We need the shaft of a direct-drive propeller motor, 6,000 a year. Measured upward from the lower face of the lower bearing, two ball bearings of 12 x 24 x 6 mm stand at 0 to 6 and 26 to 32 mm, with a spacer between their inner rings, which are 15.8 mm outside. A rotor hub with a 12 mm bore sits on the upper inner ring and ends at 45 mm, where an M5 screw with a washer 15 mm across and 1.2 mm thick must clamp the whole stack. A fixed cover lies 4.5 mm below the datum. The propeller lifts the hub with up to 223 N at 4,300 rpm, and that lift has to enter the lower bearing; motor torque doesn't pass through the shaft. Damp and spray reach it.

With no torque to carry, the shaft is a tie that centres the rotor and takes its lift. A head at the lower end pushes up on the lower inner ring. It is 15 mm across, within that ring's 15.8 mm, so it can't rub on the seal; at 2.5 mm thick it leaves 2 mm to the cover. Between the inner ring's 0.3 mm chamfer and the head's edge, the lift presses on a ring of 52 mm², only 4.3 MPa.

Above a narrow groove at the head, the rest is a plain 11.99 mm cylinder, a close sliding fit for bearings and hub. It ends at 44.7 mm, 0.3 mm short of the hub, so the washer clamps the hub and not the shaft. The M5 thread is 12 mm deep in a 15 mm hole.

Stainless 303 resists damp and cuts freely. The shaft is turned from bar with the thread made in the same run, then parted off and faced at the head. The bearing seat is ground, because the rotor's run-out depends on it. No wheel can grind a sharp corner at the head, and a radius above the inner ring's 0.3 mm chamfer would hold the ring off the head. So a relief groove 1 mm wide and 0.2 mm deep is turned into the cylinder, right at the head, and the wheel runs out in it. The groove's own corner has a radius of 0.2 mm at most, which stays below the ring's bore. The 11.59 mm core left there has 106 mm² of steel, more than the 93 mm² round the thread.

CAD program (CadQuery, mm):

```python
"""Rotor shaft. Its head carries the lift into the lower bearing, whose lower face, the brief's datum, is at z = 52."""

import cadquery as cq

BEARING_BORE = 12
BEARINGS_Z = (52, 78)
PILOT_TOP = 97
SHAFT_HEAD_D = 15
SHAFT_HEAD = 2.5

SHAFT_D, SHAFT_TOP, SHAFT_SCREW, SHAFT_THREAD, SHAFT_DRILL = BEARING_BORE - 0.01, PILOT_TOP - 0.3, 5, 12, 15
SHAFT_CORE_D = 4.2  # tapping drill for M5
RELIEF_W, RELIEF_DEEP = 1, 0.2  # the grinding wheel runs out in this groove at the head; corner radius 0.2 at most


def shaft_outside():
    r, z = SHAFT_D / 2, BEARINGS_Z[0]
    relief = [(r - RELIEF_DEEP, z), (r - RELIEF_DEEP, z + RELIEF_W), (r, z + RELIEF_W)]
    return [(SHAFT_HEAD_D / 2, z - SHAFT_HEAD), (SHAFT_HEAD_D / 2, z), *relief, (r, SHAFT_TOP - 0.6), (r - 0.6, SHAFT_TOP)]


def tapped_hole():
    """The screw's hole in the top of the shaft, with its thread and the drill's point."""
    r = SHAFT_CORE_D / 2
    return (
        cq.Workplane("XZ", origin=(0, 0, SHAFT_TOP))
        .polyline([
            (0, 1),
            (SHAFT_SCREW / 2, 1),
            (SHAFT_SCREW / 2, -SHAFT_THREAD),
            (r, -SHAFT_THREAD),
            (r, -SHAFT_DRILL),
            (0, -SHAFT_DRILL - 0.6 * r),
        ])
        .close()
        .revolve(360, (0, 0, 0), (0, 1, 0))
    )


shaft = (
    cq.Workplane("XZ")
    .polyline([(0, BEARINGS_Z[0] - SHAFT_HEAD), *shaft_outside(), (0, SHAFT_TOP)])
    .close()
    .revolve(360, (0, 0, 0), (0, 1, 0))
    .cut(tapped_hole())
)

result = shaft
```
